The lid of a pull-exercise module, over a drum that winds a 2 mm cord. z = 0 is the module's underside, the drum's axis is the centre, the cord leaves toward -y.

- Base: a rim of 95.2 mm outside, 2.5 mm high, and two screw posts with their tops at z = 20, radius 42.2 mm, at 10° and 170°.
- Drum: 77 mm across, z = 28 to 38. The cord must not slip off over its edge.
- A sliding latch plate lies at z = 0.5 to 2.5 and must be kept down but free.
- The cord leaves at x = -33.5, z = 33, through a ceramic eyelet: 7 mm body, 11 mm long, with a 10.5 mm flange whose back is at y = -39.
- Pull: up to 220 N in any forward, sideways or upward direction.
- Handled daily; 1,500 a year.

A PC-ABS moulding, 100 mm across and 42 mm high, with 2.2 mm sides and a 2.5 mm roof. It slips over the base's rim with 0.2 mm of play a side.

Ribs inside do four jobs. Eight stand on the base's rim. Four others end at z = 2.8, just above the latch plate, and pass 0.8 mm from the drum's edge, a gap too narrow for the cord; the two at the rear, at 80° and 100°, have feet on the rim as well. The rest stiffen the screw bosses.

The eyelet sits in a boss through the wall, tied to the roof. A sideways pull presses its flange onto the boss, with 220 N on about 45 mm², or 4.9 MPa. Boss and seat lie across the mould's draw, so one slide forms them.

Two bosses take tapping screws from below. An upward pull at the outlet tips the cover about the six ribs that stand on the rim between 60° and 120°, at y = 43 on average; its rear edge rests on nothing. The cord turns up in front of the eyelet's 3.5 mm flange, at y = -43, and pulls the eyelet up and back toward the drum, with 220 N each way. That puts 220 × (86 + 31) / 36, or about 715 N, on the two screws, and about 450 N on the nearer one. That is this part's weak spot, and I would prove it with a pull test.

With no support behind the ribs at 40° and 140°, at y = 30, the nearer screw would take 590 N. On the 18 mm² that a plain boss has round the thread, that is 33 MPa, where PC-ABS yields at about 50 MPa and a pull that returns daily should stay near 15 MPa. Hence the six ribs further back, and ribs 2 mm thick on each boss, from the roof down to z = 21. One runs across the boss and adds 14 mm², so that it carries 450 N on 32 mm², or 14 MPa. Another ties it to the side wall, which takes a share besides.

The six rear ribs press on the rim with 715 - 220, or 495 N, on about 17 mm², which is 29 MPa. Feet at 80° and 100° alone would take over 80 MPa, and crush.

The part in build123d (millimetres):

```python
"""Rope module cover."""

import math
from build123d import *

WALL = 2.5
ROPE_HOUSING_D, ROPE_HOUSING_H = 100, 42
DIMPLE_D, DIMPLE_DEEP = 10, 0.8
LATCH_T = 2
LATCH_Z = 0.5
COVER_SEAT = 20
ROPE_Z = 33
DRUM_FLANGE = 77
OUTLET_X = -33.5
OUTLET_D = 11.4
OUTLET_Y = -39
EYELET_D = 7
EYELET_L = 11
EYELET_FLANGE = 10.5
ROOT_FILLET = 0.7
CUT = Mode.SUBTRACT
AXIS = [(0, 0)]


def polar(radius, *angles):
    return [(radius * math.cos(math.radians(a)), radius * math.sin(math.radians(a))) for a in angles]


def corners(points):
    """The lines and arcs round points (x, y), (x, y, radius) or (x, y, -chamfer): each is (start, middle of an arc or None, end)."""
    turns = []
    for before, here, after in zip(points[-1:] + points[:-1], points, points[1:] + points[:1]):
        at, size = Vector(*here[:2]), here[2] if len(here) > 2 else 0
        back, on = (Vector(*before[:2]) - at).normalized(), (Vector(*after[:2]) - at).normalized()
        half = math.radians(back.get_angle(on)) / 2
        leg = size / math.tan(half) if size > 0 else -size
        turns.append((at + back * leg, at + (back + on).normalized() * (size / math.sin(half) - size) if size > 0 else None, at + on * leg))
    pieces = [p for turn, following in zip(turns, turns[1:] + turns[:1]) for p in (turn, (turn[2], None, following[0]))]
    return [p for p in pieces if (p[0] - p[2]).length > 1e-6]


def face_of(pieces):
    return Face(Wire([Edge.make_line(a, b) if m is None else Edge.make_three_point_arc(a, m, b) for a, m, b in pieces]))


def outline(points):
    face = face_of(corners(points))
    return face if face.normal_at().Z > 0 else -face


def half_section(outer, bore=None):
    """The points (radius, z) round a turned piece, from its outside and its bore as (diameter, z, corner), each with z rising."""
    inner = bore[::-1] if bore else [(0, outer[-1][1]), (0, outer[0][1])]
    return [(d / 2, *rest) for d, *rest in outer + inner]


def turned(outer, bore=None, mode=Mode.ADD):
    revolve(Plane.XZ * outline(half_section(outer, bore)), Axis.Z, mode=mode)


def rods(places, d, z0, z1, mode=Mode.ADD, end_d=None):
    """Cylinders or cones along z: d at z0, end_d at z1."""
    with Locations(*[Location((x, y, (z0 + z1) / 2), (0 if z1 > z0 else 180, 0, 0)) for x, y in places]):
        Cylinder(d / 2, abs(z1 - z0), mode=mode) if end_d is None else Cone(d / 2, end_d / 2, abs(z1 - z0), mode=mode)


def cross_rod(d, start, end, mode=CUT):
    way = Vector(end) - Vector(start)
    add(Solid.make_cylinder(d / 2, way.length, Plane(start, z_dir=way)), mode=mode)


def pilot_holes(places, d, mouth, floor):
    """Cored holes with draft, d across in their middle."""
    rods(places, d + 0.01 * abs(floor - mouth), mouth, floor, CUT, d - 0.01 * abs(floor - mouth))


def bosses(places, d, z0, z1, hole=0, deep=0):
    """Drafted screw bosses: d across their tips at z1, rooted at z0."""
    rods(places, d + 0.025 * abs(z1 - z0), z0, z1, end_d=d)
    if hole:
        pilot_holes(places, hole, z1, z1 + math.copysign(deep, z0 - z1))


def prism(face, z0, z1, mode=Mode.ADD, taper=0):
    """A flat shape drawn from z0 to z1; with taper it narrows on the way."""
    for one in face.faces():
        way = 1 if z1 > z0 else -1
        extrude(Pos(0, 0, z0) * (one if one.normal_at().Z * way > 0 else -one), abs(z1 - z0), taper=taper, mode=mode)


def rectangle(w, h, r=0, at=(0, 0)):
    return outline([(at[0] + sx * w / 2, at[1] + sy * h / 2, r) for sx, sy in ((-1, -1), (1, -1), (1, 1), (-1, 1))])


def band(a, b, w, round_ends=False):
    """A strip of width w from a to b."""
    way = Vector(*b) - Vector(*a)
    with BuildSketch() as strip:
        with Locations(Location((Vector(*a) + Vector(*b)) / 2, math.degrees(math.atan2(way.Y, way.X)))):
            SlotCenterToCenter(way.length, w) if round_ends else Rectangle(way.length, w)
    return strip.sketch


def rib(a, b, thick, z0, z1):
    prism(band(a, b, thick), z0, z1, taper=0.6)


def inside_corners(part):
    """The sharp edges at which two faces meet in a hollow."""
    sides = {}
    for face in part.faces():
        for edge in face.edges():
            sides.setdefault(edge, []).append((face.normal_at(edge @ 0.5), edge % 0.5) if edge.length > 0.01 else None)
    return ShapeList(edge for edge, pair in sides.items() if len(pair) == 2 and all(pair) and pair[0][0].cross(pair[1][0]).dot(pair[0][1]) < -0.1)


ROPE_SCREWS = polar(42.2, 10, 170)
ROPE_WALL = 2.2


def module_cover(d, height, wall):
    with BuildPart() as cover:
        turned([(d, 0), (d - height / 40, height, 2.5)])
        turned([(d - 2 * wall, 0), (d - 2 * wall - (height - WALL) / 40, height - WALL, 1)], mode=CUT)
    return cover.part


LATCH_ROOF = LATCH_Z + LATCH_T + 0.3


def outlet_room():
    """The eyelet's bore and the seat of its flange, which a side core forms."""
    with BuildPart() as room:
        add(Solid.make_cone(EYELET_D / 2 + 0.13, EYELET_D / 2 + 0.02, EYELET_L + 0.5, Plane((OUTLET_X, OUTLET_Y, ROPE_Z), z_dir=(0, 1, 0))))
        cross_rod(EYELET_FLANGE + 0.3, (OUTLET_X, OUTLET_Y, ROPE_Z), (OUTLET_X, OUTLET_Y - 10, ROPE_Z), Mode.ADD)
    return room.part


roof = ROPE_HOUSING_H - WALL
with BuildPart() as cover:
    add(module_cover(ROPE_HOUSING_D, ROPE_HOUSING_H, ROPE_WALL))
    rods(AXIS, DIMPLE_D, ROPE_HOUSING_H, ROPE_HOUSING_H - DIMPLE_DEEP, CUT, DIMPLE_D / 2)
    for angle in (40, 140, 205, 335):  # these stand on the base's rim
        rib(*polar(45.6, angle), *polar(48.6, angle), 2, roof, WALL)
    for angle in (80, 100, 238, 302):  # these keep the latch plate down and the rope on its drum
        rib(*polar(DRUM_FLANGE / 2 + 0.8, angle), *polar(48.6, angle), 2, roof, LATCH_ROOF)
    bosses(ROPE_SCREWS, 5.6, roof, COVER_SEAT)
    fillet(inside_corners(cover.part), ROOT_FILLET)
    for angle in (60, 70, 80, 100, 110, 120):  # the cover tips about these, on the base's rim, when the cord pulls upward
        rib(*polar(45.2, angle), *polar(48.6, angle), 2.2, roof + 1, WALL)
    for angle in (10, 170):  # these tie each screw boss to the side wall, and widen it
        rib(*polar(42.2, angle), *polar(48.6, angle), 2, roof + 1, COVER_SEAT + 1)
        rib(*polar(42.85, angle - 10, angle + 10), 2, roof + 1, COVER_SEAT + 1)
    pilot_holes(ROPE_SCREWS, 2.3, COVER_SEAT, roof - 1)
    with BuildPart():  # the outlet: a boss through the wall, tied to the roof
        prism(rectangle(OUTLET_D + 0.4, EYELET_L, at=(OUTLET_X, OUTLET_Y + EYELET_L / 2)), roof, ROPE_Z, taper=1)
        rods(AXIS, ROPE_HOUSING_D - 3.5, ROPE_Z, roof, Mode.INTERSECT)
    add(Solid.make_cone(OUTLET_D / 2 - 0.1, OUTLET_D / 2, EYELET_L - 0.2, Plane((OUTLET_X, OUTLET_Y, ROPE_Z), z_dir=(0, 1, 0))))
    add(outlet_room(), mode=CUT)

result = cover.part
```
